Each motor of a toy quadcopter is pushed up into a cup from below. This part closes the cup.

Datum: motor axis, z = 0 at the cup's lower face, with the arm toward +x; mm.

- The can is 8.1 in diameter, and its rear rim, 0.5 wide, lies at z -3.7. It must not slide out: 4 N in a fall.
- Two 0.7 leads leave the rear face near the axis and need a bend radius of 2. By x 12 they have risen into a channel 3 wide in the arm's underside. Nothing may snag them.
- The arm is 4.7 wide there, and the cup 10.1 across.
- A 1.4 × 4 screw goes up at (-4.2, -5.8).
- The motor sheds about 1.5 W, with the rotor's air flowing down past it.
- The floor is at z -19; stay 4 clear of it.
- 400,000 a year.

Holding the can takes little force, so one screw is enough, in an ear beside the cup. Its head is sunk up to 0.9 mm from the joint, which puts 3.1 mm of thread into the cup.

Inside, a ledge 0.6 mm wide carries the can's rear rim and leaves the brush end free. Below it the cap is deep enough for the leads to turn without a kink: 13.5 mm in all, which keeps 5.5 mm off the floor. A tail 4.6 mm wide runs out to x 15 under the arm and covers the leads until they are well inside the channel.

The motor would cook in a closed cup, so three slots, 3.2 mm wide and 6 mm deep, open the wall to the rotor's air. They start at the open top, so the core forms them as it comes down and the mould needs no slides. Polypropylene with walls of about 0.9 mm keeps these four light. The ring that backs the ledge is thicker, 1.6 mm for some 4.5 mm down to the step outside.

CAD program (FreeCAD, mm):

```python
"""Motor cap. The origin lies on the motor's axis, 18 mm above the cup's lower face, which is at z = ARM_Z."""

import math

import FreeCAD as App
import Part
from FreeCAD import Vector

SPOKE_ANGLE = 126  # degrees from the arm to the screw's ear
DRAFT = 1
BORE_DRAFT = 0.7
CLEAR_SMALL = 1.6
COVER_SINK_D = 3
MOTOR_D = 8.1
MOTOR_L = 16.7
MOTOR_Z = -5
ARM_W = 4.8
ARM_Z = -18
CHANNEL_W = 3
CUP_D = 10.3
CAP_EAR_R = 7.2
AIR_SLOT_W = 3.2
CAP_SLOTS = ((75, 180, -75), 2.8, -24)
CAP_Z, CAP_STEP_Z, CAP_FOOT_D, CAP_EAR_D, CAP_EAR_Z, CAP_WALL = -31.5, -26.5, 8.6, 4.6, -25, 0.9
CAP_TAIL = [(4.3, -25.9), (8.3, -22.3), (15, -21)]  # underside of the lead cover

ORIGIN = Vector(0, 0, 0)
X_AXIS = Vector(1, 0, 0)
Z_AXIS = Vector(0, 0, 1)


def polar(r, angle):
    return r * math.cos(math.radians(angle)), r * math.sin(math.radians(angle))


CAP_EAR = polar(CAP_EAR_R, -SPOKE_ANGLE)  # the cap's screw


def outline(points, y=0):
    """A face through points (x, z), upright at the given y."""
    corners = [Vector(x, y, z) for x, z in points]
    return Part.Face(Part.makePolygon(corners + corners[:1]))


def prism(x0, x1, width, z0, z1, draft):
    """A block centred on the x axis, drawn from z0 down to z1, narrowing by the draft."""
    h = z0 - z1
    inset = h * math.tan(math.radians(draft))
    w = width / 2
    # a wedge narrows along y, so it is turned to point down
    solid = Part.makeWedge(x0, 0, -w, -w + inset, x0 + inset, x1, h, w, w - inset, x1 - inset)
    solid.rotate(ORIGIN, X_AXIS, -90)
    solid.translate(Vector(0, 0, z0))
    return solid


def turned(profile, x=0, y=0):
    """A profile of (radius, z) revolved about an upright axis."""
    return outline(profile).revolve(ORIGIN, Z_AXIS, 360).translated(Vector(x, y, 0))


def post(x, y, z0, z1, d, draft=DRAFT):
    """A round boss or hole of diameter d at z0, narrowing toward z1."""
    return turned([(0, z0), (d / 2, z0), (d / 2 - abs(z1 - z0) * math.tan(math.radians(draft)), z1), (0, z1)], x, y)


def across(points, width):
    """A side view (x, z) drawn evenly to both sides."""
    return outline(points, -width / 2).extrude(Vector(0, width, 0))


def air_slots(top, angles, inner, foot):
    slot = prism(inner, CUP_D / 2 + 1, AIR_SLOT_W, top, foot, DRAFT)
    return [slot.rotated(ORIGIN, Z_AXIS, angle) for angle in angles]


def cap_room():
    inner = [(x - 0.45, z + CAP_WALL) for x, z in CAP_TAIL[:2]] + [(CAP_TAIL[2][0] - CAP_WALL, CAP_TAIL[2][1] + 0.7)]
    r, ledge = MOTOR_D / 2 + 0.08, MOTOR_Z - MOTOR_L
    room = across([(0, ARM_Z), (0, inner[0][1]), *inner, (inner[2][0] + 0.05, ARM_Z)], 6)
    room = room.common(prism(-1, 20, CHANNEL_W, ARM_Z, CAP_Z, BORE_DRAFT))
    bore = turned([
        (0, ARM_Z),
        (r + 0.25, ARM_Z),
        (r + 0.07, ARM_Z - 0.3),
        (r, ledge),
        (r - 0.6, ledge),
        (r - 0.75, CAP_Z + 2),
        (r - 1.9, CAP_Z + CAP_WALL),
        (0, CAP_Z + CAP_WALL),
    ])
    return room.fuse(bore).removeSplitter()


def make_motor_cap():
    cap = turned([
        (0, ARM_Z),
        (CUP_D / 2 + 0.05, ARM_Z),
        (CUP_D / 2 - 0.1, CAP_STEP_Z + 0.4),
        (CAP_FOOT_D / 2, CAP_STEP_Z - 0.4),
        (CAP_FOOT_D / 2 - 0.1, CAP_Z),
        (0, CAP_Z),
    ])
    rim = [e for e in cap.Edges if isinstance(e.Curve, Part.Circle) and abs(e.CenterOfMass.z - CAP_Z) < 0.001]
    cap = cap.makeFillet(2, rim)

    # cover over the leads
    cover = across([(0, ARM_Z), (0, CAP_TAIL[0][1]), *CAP_TAIL, (CAP_TAIL[2][0] + 0.05, ARM_Z)], 6)
    cover = cover.common(prism(-1, 20, ARM_W - 0.16, ARM_Z, CAP_Z, BORE_DRAFT))

    cap = cap.fuse(cover).removeSplitter()
    cap = cap.fuse(post(*CAP_EAR, ARM_Z, CAP_EAR_Z, CAP_EAR_D + 0.2)).removeSplitter()
    cap = cap.cut(cap_room())
    for slot in air_slots(ARM_Z, *CAP_SLOTS):
        cap = cap.cut(slot)
    cap = cap.cut(post(*CAP_EAR, CAP_EAR_Z, ARM_Z - CAP_WALL, COVER_SINK_D + 0.1))
    cap = cap.cut(post(*CAP_EAR, ARM_Z, CAP_EAR_Z, CLEAR_SMALL, 0))
    return cap.removeSplitter()


result = make_motor_cap()
Part.show(result)
```
